The rotating tool carrier of a swivel head has a deep weight pocket that would fill with chips and coolant. Close it for good.

The pocket's mouth is 168 × 72 mm with 4.5 mm corner radii, in a flat face. A ledge 2.5 mm wide runs round it, 1.2 mm below that face. In the middle stands a 55 mm boss, level with the ledge, with a 50 mm bore. A steel hub enters that bore after the pocket is closed, and must not touch the closure. A fixed housing lies only 1.5 mm above the carrier's face, so nothing may stand proud. The carrier is aluminium and swings 180° in about a second. There is no load except its own weight, splashing and the pressure of the air shut in the pocket, between 5 and 60 °C. The pocket needs no access later. Quantity: 400 a year.

With a 1.2 mm recess and a housing passing close above, the closure has to be thin and free of screw heads. I use 1 mm sheet, bonded in place. It lies 0.2 mm below the carrier's face, less the thickness of the adhesive.

The sheet is 5052-H32, so it expands with the aluminium carrier and doesn't strain the bond. It is laser cut and hard anodised all over.

The outline is 172.4 × 76.4 mm with 6.7 mm corner radii, 0.3 mm inside the recess all round. That gap takes the cutting tolerance and a bead of adhesive, and leaves 2.2 mm of overlap on the ledge.

The central hole is 51.2 mm. It clears the hub by 0.6 mm all round and still rests on 1.9 mm of the boss. This inner support matters: without it the hole's edge would hang free, close under the housing. The sheet is bonded here as well as on the ledge, with an oil-proof sealing adhesive, or coolant would run in round the hub.

Air shut in at 20 °C would push outward with about 0.14 bar at 60 °C, which is some 135 N on the pocket's open 9700 mm². A plain strip of this sheet, lying loose across the 72 mm between the long ledges, would then bow 0.8 mm. That still clears the housing, but the sheet lies at most 0.2 mm below the carrier's face. The boss and the bond hold it flatter, yet not surely below that face.

So the sheet must be bonded with it and the carrier at 60 °C, and kept there until the adhesive has set. In use the shut-in air then draws the sheet inward, where there is room, with up to 0.17 bar or some 160 N at 5 °C. That presses it onto the bond's 1370 mm² with 0.12 N/mm² on average. The bowing still adds peel at the bond's edges, so the adhesive must be a tough one, not a brittle one.

The model, in OpenSCAD:

```openscad
// Carrier lid.

$fn = 96;

HUB_D = 50;
HOLLOW_Y = 36;
HOLLOW_R = 4.5;
HOLLOW_STEPS = [[84, 7], [76, 15], [68, 23], [60, 31], [52, 39]];  // weight pockets: half length, depth
LID_T = 1;
LID_LEDGE = 2.5;
LID_PLAY = 0.3;

eps = 0.01;

// Outline of the lid over the weight pocket, and of its recess.
module lid_sketch(play = 0) {
    margin = LID_LEDGE - play;
    offset(r = HOLLOW_R + margin)
        square([2 * (HOLLOW_STEPS[0][0] - HOLLOW_R), 2 * (HOLLOW_Y - HOLLOW_R)], center = true);
}

module lid() {
    difference() {
        linear_extrude(height = LID_T)
            lid_sketch(LID_PLAY);
        translate([0, 0, -eps])
            cylinder(r = HUB_D / 2 + 2 * LID_PLAY, h = LID_T + 2 * eps);
    }
}

lid();
```
